- Closes the rear of a servo motor, and carries a bearing, the resolver and both connectors; 400 a year.
- Datum: end face of the motor housing, rearward positive.
- Housing: 142 mm square, bore 132, four M6 threads on a 120 mm square.
- Ball bearing 52 × 15 at −11 to 4. It must slide as the housing outgrows the shaft by 0.2 mm; a wave spring behind it needs 2 mm.
- Resolver: 37 mm across with a 40 mm rim, 8 to 24 mm; turned for alignment, then clamped.
- The shaft ends at 34 mm.
- Connectors on opposite sides, 71 mm from the axis, centred at 21.5 mm: M4 screws on 20 × 50 (20 along the shaft), M3 on 22.6 × 22.6.
- Leads with 12 × 12 mm plugs pass from the winding to terminals under a removable cover.
- The terminals are two headers on one M4 screw each, at (−30, 39) and (30, −39) mm from the axis; the earth lead's lug takes a third, at (−41, −17.5). The power connector lies toward −x.
- IP65.

The shield is a bearing plate and a terminal box in one. A356 is sand-cast without a core, since all that is cast opens toward one end or the other. The connector holes and the two panels beside the power pad, about 2 mm deep, are machined from the sides. Spigot, bearing seat and resolver seat are turned in one chucking, so the resolver runs true to the shaft.

The bearing seat is 52.02 mm, loose enough to slide, with a floor 2 mm behind the bearing for the spring. The resolver's rim stands 0.2 mm above its boss, so three washers clamp it. Once they are loosened, it can be turned.

The box is 36 mm high, 2 mm more than the shaft end, and has 101 mm of room inside. Its walls are about 7 mm thick at the rim, enough for a seal groove. Two 20 mm holes let the plugs through in their grommets. Flat pads, 66 and 32 mm wide, bring the connectors out to the motor's full width.

The part in build123d (millimetres):

```python
"""Rear shield."""

from math import cos, radians, sin, tan
from build123d import *

EDGE = 0.5
SLIP_FIT, SPIGOT_FIT = 0.04, 0.04
PITCH = {3: 0.5, 4: 0.7, 5: 0.8, 6: 1, 8: 1.25, 10: 1.5, 12: 1.75, 16: 2}
TAP_DRILL = {3: 2.5, 4: 3.3, 5: 4.2, 6: 5, 8: 6.8, 10: 8.5, 12: 10.2, 16: 14}
CLEARANCE = {3: 3.4, 4: 4.5, 5: 5.5, 6: 6.6, 8: 9}
RUN_OUT = 1.6  # pitches of plain hole under a thread
GROOVE_W = 2.5
FACE_GROOVE_W = 2.4
GROOVE_DEPTH = 1.6
DRAFT = 1
CAST_STOCK = 2.5
REAR_BEARING = (25, 52, 15)
FRAME = 142
CORNER = 12
SHIELD_SCREWS = 120
SPIGOT = 132
SPIGOT_L = 7
SHIELD_ROOM = 120
SPOT_FACE = 10
REAR_FLANGE = 6
REAR_BOX = 116
REAR_CORNER = 8
REAR_L = 36
REAR_SCREWS = 98
REAR_THREAD = 12
PANEL_Y, PANEL_Z, PANEL_FLOOR, PANEL_ROUND = (34, 48.5), (9, 32), 55.5, 3.5
REAR_ROOM, REAR_ROOM_CORNER, REAR_FLOOR, REAR_SEAL = 101, 15, 10, (108, 17.5, 8)
REAR_HUB, REAR_HUB_L, REAR_BEARING_Z, SPRING_GAP = 68, 13, -11, 2
RESOLVER, RESOLVER_BOSS, RESOLVER_CLAMP_R, RESOLVER_CLAMP_THREAD = (12, 37, 16), 58, 24.3, 9  # size 15: bore, outside, width
RESOLVER_Z, RESOLVER_RIM, RESOLVER_NIP = 8, (40, 2), 0.2  # the rim stands proud of its boss, so that the washers press on it
SPRING_FLOOR = REAR_BEARING_Z + REAR_BEARING[2] + SPRING_GAP
RESOLVER_TOP = RESOLVER_Z + RESOLVER[2]
RESOLVER_BOSS_TOP = RESOLVER_TOP - RESOLVER_NIP
REAR_BORE = [(REAR_BEARING[1] + 0.02, -REAR_HUB_L, SPRING_FLOOR), (RESOLVER[1] + SLIP_FIT, SPRING_FLOOR, RESOLVER_TOP - RESOLVER_RIM[1]),
             (RESOLVER_RIM[0] + 0.5, RESOLVER_TOP - RESOLVER_RIM[1], RESOLVER_BOSS_TOP)]
LEAD_HOLE, LEAD_HOLE_R, GROMMET_SEAT, SPOT_Z = 20, 47, 24, 8.5  # the plugs pass through the grommets
EARTH_AT = (-41, -17.5)
HEADER_AT = (-30, 39)
SOCKET_Z = 21.5
SOCKET_HOLE = 20
POWER_PAD, POWER_SCREWS = 66, (20, 50)
SIGNAL_PAD, SIGNAL_SCREWS = 32, (22.6, 22.6)  # M23 flange
UP = (Align.CENTER, Align.CENTER, Align.MIN)
DOWN = (Align.CENTER, Align.CENTER, Align.MAX)


def grid(size):
    return [(i * size[0] / 2, j * size[1] / 2) for i, j in ((1, 1), (-1, 1), (-1, -1), (1, -1))]


def circle(radius, count, start=0):
    return [(radius * cos(radians(start + 360 * k / count)), radius * sin(radians(start + 360 * k / count))) for k in range(count)]


def contour(steps, inside=False, edge=EDGE, blind=None):
    """Points (r, z) along a stepped shaft or bore, with a lead-in on each corner that stands out. blind: the closed end, 0 or -1."""
    way, points = -1 if inside else 1, []
    for k, (d, z0, z1) in enumerate(steps):
        for z, other, along, end in ((z0, k - 1, 1, 0), (z1, k + 1, -1, -1)):
            rise = way * (d - steps[other][0]) / 2 if 0 <= other < len(steps) else 0 if blind == end else 2 * edge
            c = min(edge, rise / 2)
            points += [(d / 2 - way * c, z), (d / 2, z + along * c)][::along] if c > 0 else [(d / 2, z)]
    return points


def half_section(points):
    with BuildSketch(Plane.XZ) as sketch:
        with BuildLine():
            Polyline(*points, close=True)
        make_face()
    return sketch.sketch


def to_axis(points):
    return half_section([(0, points[0][1]), *points, (0, points[-1][1])])


def bore(steps, edge=EDGE, blind=None):
    revolve(to_axis(contour(steps, True, edge, blind)), Axis.Z, mode=Mode.SUBTRACT)


def ring(inner, outer, z0, z1, mode=Mode.ADD):
    revolve(half_section([(inner / 2, z0), (outer / 2, z0), (outer / 2, z1), (inner / 2, z1)]), Axis.Z, mode=mode)


def o_ring_groove(spigot, z):
    ring(spigot - 2 * GROOVE_DEPTH, spigot + 1, z - GROOVE_W / 2, z + GROOVE_W / 2, Mode.SUBTRACT)


def face_groove(plane, line):
    """An O-ring's groove along the rim of a sketch."""
    with BuildSketch(plane) as groove:
        for side, mode in ((1, Mode.ADD), (-1, Mode.SUBTRACT)):
            add(Face(line.wire().offset_2d(side * FACE_GROOVE_W / 2)), mode=mode)
    extrude(groove.sketch, GROOVE_DEPTH, dir=-plane.z_dir, mode=Mode.SUBTRACT)


def blind_hole(d, depth):
    Cylinder(d / 2, depth, align=DOWN, mode=Mode.SUBTRACT)


def tapped_hole(d, depth):
    blind_hole(d, depth)
    blind_hole(TAP_DRILL[d], depth + RUN_OUT * PITCH[d])


def cut_square(side, corner, z=0):
    with BuildSketch(Plane.XY.offset(z)) as sketch:
        Rectangle(side, side)
        chamfer(sketch.vertices(), corner)
    return sketch.sketch


def patch(x0, x1, y0, y1, radius=0, z=0):
    with BuildSketch(Plane.XY.offset(z)) as sketch:
        with Locations(((x0 + x1) / 2, (y0 + y1) / 2)):
            Rectangle(abs(x1 - x0), abs(y1 - y0))
        if radius:
            fillet(sketch.vertices(), radius)
    return sketch.sketch


def lean(height, angle=DRAFT):
    return height * tan(radians(angle))


LEAD_HOLES_AT = circle(LEAD_HOLE_R, 2, 45)
FLOOR_SCREWS_AT = [EARTH_AT, HEADER_AT, (-HEADER_AT[0], -HEADER_AT[1])]
POWER_FACE = Plane((-FRAME / 2, 0, SOCKET_Z), (0, 0, 1), (-1, 0, 0))
SIGNAL_FACE = Plane((FRAME / 2, 0, SOCKET_Z), (0, 0, 1), (1, 0, 0))


def rear_shield_box(stock=0):
    """Flange, terminal box, connector pads and resolver boss as cast, drawn toward +z."""
    top, boss = REAR_L + stock, RESOLVER_BOSS_TOP + stock - REAR_FLOOR
    with BuildPart() as box:
        extrude(cut_square(FRAME, CORNER), REAR_FLANGE, taper=DRAFT)
        extrude(cut_square(REAR_BOX, REAR_CORNER), top, taper=DRAFT)
        extrude(patch(-FRAME / 2 - 2, 0, -POWER_PAD / 2, POWER_PAD / 2), top, taper=DRAFT)
        extrude(patch(0, FRAME / 2 + 2, -SIGNAL_PAD / 2, SIGNAL_PAD / 2), top, taper=DRAFT)
        extrude(cut_square(REAR_ROOM + 2 * lean(stock, 2 * DRAFT), REAR_ROOM_CORNER, top), top - REAR_FLOOR, dir=(0, 0, -1), taper=2 * DRAFT, mode=Mode.SUBTRACT)
        with Locations((0, 0, REAR_FLOOR)):
            Cone(RESOLVER_BOSS / 2, RESOLVER_BOSS / 2 - lean(boss, 2 * DRAFT), boss, align=UP)
        fillet(box.edges().filter_by_position(Axis.Z, REAR_FLOOR - 0.01, REAR_FLOOR + 0.01), 2.5)
    return box.part


def rear_shield_trough():
    """The cast hollow between the bearing's hub and the spigot."""
    depth = REAR_HUB_L + CAST_STOCK
    with BuildSketch() as trough:
        Polygon((REAR_HUB / 2, -depth), (SHIELD_ROOM / 2 + 1, -depth), (SHIELD_ROOM / 2, 0), (REAR_HUB / 2 + 1, 0), align=None)
        fillet(trough.vertices().group_by(Axis.Y)[-1], 2.5)
    return Plane.XZ * trough.sketch


def rear_seal_line():
    with BuildSketch() as sketch:
        add(cut_square(*REAR_SEAL[:2]))
        fillet(sketch.vertices(), REAR_SEAL[2])
    return sketch.sketch


def rear_panel(side):
    """A sunk panel beside the power connector's pad, from the pad's centre."""
    return patch(PANEL_Z[0] - SOCKET_Z, PANEL_Z[1] - SOCKET_Z, side * PANEL_Y[0], side * PANEL_Y[1], PANEL_ROUND)


with BuildPart() as shield:
    add(rear_shield_box())
    Box(FRAME, 2 * FRAME, 4 * REAR_L, mode=Mode.INTERSECT)
    revolve(to_axis(contour([(SPIGOT - SPIGOT_FIT, -SPIGOT_L, 0)], blind=-1)), Axis.Z)
    Cylinder(LEAD_HOLE_R, REAR_HUB_L, align=DOWN)
    revolve(rear_shield_trough(), Axis.Z, mode=Mode.SUBTRACT)
    bore(REAR_BORE[:2], blind=-1)
    bore(REAR_BORE[2:], blind=0)
    o_ring_groove(SPIGOT, -SPIGOT_L / 2)
    with Locations((0, 0, REAR_FLOOR + 3)):
        with Locations(FLOOR_SCREWS_AT):
            blind_hole(SPOT_FACE, REAR_FLOOR + 3 - SPOT_Z)
            blind_hole(4, REAR_FLOOR + SPIGOT_L)
        with Locations(LEAD_HOLES_AT):
            blind_hole(GROMMET_SEAT, REAR_FLOOR + 3 - SPOT_Z)
            blind_hole(LEAD_HOLE, REAR_FLOOR + SPIGOT_L)
    for s in (-1, 1):
        extrude(POWER_FACE * rear_panel(s), PANEL_FLOOR - FRAME / 2, mode=Mode.SUBTRACT)
    with GridLocations(SHIELD_SCREWS, SHIELD_SCREWS, 2, 2):
        Hole(CLEARANCE[6] / 2)
    with Locations((0, 0, RESOLVER_BOSS_TOP)), Locations(circle(RESOLVER_CLAMP_R, 3, 60)):
        tapped_hole(4, RESOLVER_CLAMP_THREAD)
    with Locations((0, 0, REAR_L)), GridLocations(REAR_SCREWS, REAR_SCREWS, 2, 2):
        tapped_hole(5, REAR_THREAD)
    face_groove(Plane.XY.offset(REAR_L), rear_seal_line())
    for face, screws, d in ((POWER_FACE, POWER_SCREWS, 4), (SIGNAL_FACE, SIGNAL_SCREWS, 3)):
        with Locations(face):
            blind_hole(SOCKET_HOLE, abs(face.origin.X) - REAR_ROOM / 2 + 4)
            with Locations(grid(screws)):
                tapped_hole(d, 2 * d + 1)

result = shield.part
```
